- Carries one rotor motor on the end of a round pod drum. Pods have a motor above and one below, so the piece works upright and hanging. 480 a year.
- Datum: the floor of the drum's seat, on the motor's axis.
- Drum: seat 140 mm across and 10 mm deep. Holes of 4.5 mm come in from the side at 4 mm height, at 0°, ±60° and ±120°; the arm is at 180°.
- Motor: its foot, 104 mm across, lies at 32 mm. It has six M6 threads on an 80 mm circle, a centring boss 62 mm across and 3 mm long, and phase leads that pass into the pod.
- A cover ring with a 112.6 mm bore lies on the drum's end.
- Load: 32 N m, and thrust taken as 1,000 N, the whole pod's.
- Rain gets in, and must get out of the lower end.

Motor and drum must share one axis, so I turn motor face, pilot bore and rim of this 6061-T6 piece in one chucking.

It is shaped like a hat. The rim is 139.94 mm across and fills the 10 mm seat. A skirt 112 mm across with a 3 mm wall rises through the cover ring to a 6 mm web, which takes the motor. The 62 mm pilot bore centres the motor and leaves the middle open to its leads.

Five M4 screws hold the rim from the side. Torque puts 32 / 0.07 / 5 = 91 N on each and thrust 200 N, about 220 N together, which is little for an M4. The rim is 17 mm thick radially, so these threads can be blind and 8.5 mm deep.

When the piece hangs, the pod's lowest floor is not the web but the motor's boss, which fills only 3 mm of the pilot bore's 6 mm. A hole through the skirt, right beside the web, would leave a cup 62 mm across and 3 mm deep, where some 9 ml of rain would stand round the phase leads. So a 3 mm hole is drilled radially through the web into the pilot bore, 28.4 mm above the datum and at 30°, midway between two motor screws. It spans 26.9 to 29.9 mm and the boss ends at 29 mm, so the cup drains down to the boss. The hole also stays just clear of the bevel on the web's outer edge, which starts at 30 mm.

CAD program (build123d, mm):

```python
"""Motor mount. The origin is the pod's middle, on the motor's axis and 44 mm below the datum, the seat's floor; z points to the motor."""

import math
from build123d import *

CLEAR = {3: 3.4, 4: 4.5, 5: 5.5, 6: 6.6, 8: 9, 10: 11}
PITCH = {3: 0.5, 4: 0.7, 5: 0.8, 6: 1, 8: 1.25, 10: 1.5}
MOTOR_PCD = 80
MOTOR_PILOT_D = 62
DRUM_H = 54
SEAT_D = 140
SEAT_Z = 44
WEEP_D = 3
MOUNT_D = 112
MOUNT_Z = 76
MOUNT_WALL = 3
MOUNT_WEB = 6
MOUNT_SCREW_Z, MOUNT_SCREW_ANGLES = DRUM_H - 6, (-120, -60, 0, 60, 120)


def polar(r, angle, across=0):
    c, s = math.cos(math.radians(angle)), math.sin(math.radians(angle))
    return r * c - across * s, r * s + across * c


def circle_of(d, count, start=0):
    return [polar(d / 2, start + 360 * k / count) for k in range(count)]


def half_section(outside, inside):
    """The half section of a turned piece; both lists are (radius, z) with z rising."""
    return Face(Wire.make_polygon([(r, 0, z) for r, z in outside + inside[::-1]]))


def bore(d, start, way, depth):
    return Solid.make_cylinder(d / 2, depth, Plane(start, z_dir=way))


def blind(d, start, way, depth):
    """A tapped hole whose thread ends at depth; the tap drill runs two pitches further."""
    core, end = (d - PITCH[d]) / 2, depth + 2 * PITCH[d]
    return Plane(start, z_dir=way) * Solid.revolve(half_section([(d / 2, 0), (d / 2, depth), (core, depth), (core, end)], [(0, 0), (0, end + 0.6 * core)]), 360, Axis.Z)


MOUNT_RIM = SEAT_D / 2 - 0.03
MOUNT_SECTION = ([(MOUNT_RIM - 0.3, SEAT_Z), (MOUNT_RIM, SEAT_Z + 0.3), (MOUNT_RIM, DRUM_H), (MOUNT_D / 2, DRUM_H), (MOUNT_D / 2, MOUNT_Z - 2), (MOUNT_D / 2 - 2, MOUNT_Z)],
                 [(MOUNT_D / 2 - MOUNT_WALL, SEAT_Z), (MOUNT_D / 2 - MOUNT_WALL, MOUNT_Z - MOUNT_WEB), (MOTOR_PILOT_D / 2, MOUNT_Z - MOUNT_WEB), (MOTOR_PILOT_D / 2, MOUNT_Z - 0.5), (MOTOR_PILOT_D / 2 + 0.5, MOUNT_Z)])
MOTOR_SCREWS = circle_of(MOTOR_PCD, 6)
WEEP = ((*polar(MOUNT_D / 2 + 1, 30), MOUNT_Z - MOUNT_WEB + 2.4), (*polar(-1, 30), 0))  # drains the pod through the web, from the pilot bore down to the motor's boss

with BuildPart() as mount:
    revolve(half_section(*MOUNT_SECTION), Axis.Z)
    with Locations(*[(x, y, MOUNT_Z) for x, y in MOTOR_SCREWS]):
        Hole(CLEAR[6] / 2, MOUNT_WEB)
    add([blind(4, (*polar(SEAT_D / 2, a), MOUNT_SCREW_Z), (*polar(-1, a), 0), 8.5) for a in MOUNT_SCREW_ANGLES], mode=Mode.SUBTRACT)
    add(bore(WEEP_D, *WEEP, MOUNT_D / 2), mode=Mode.SUBTRACT)

result = mount.part
```
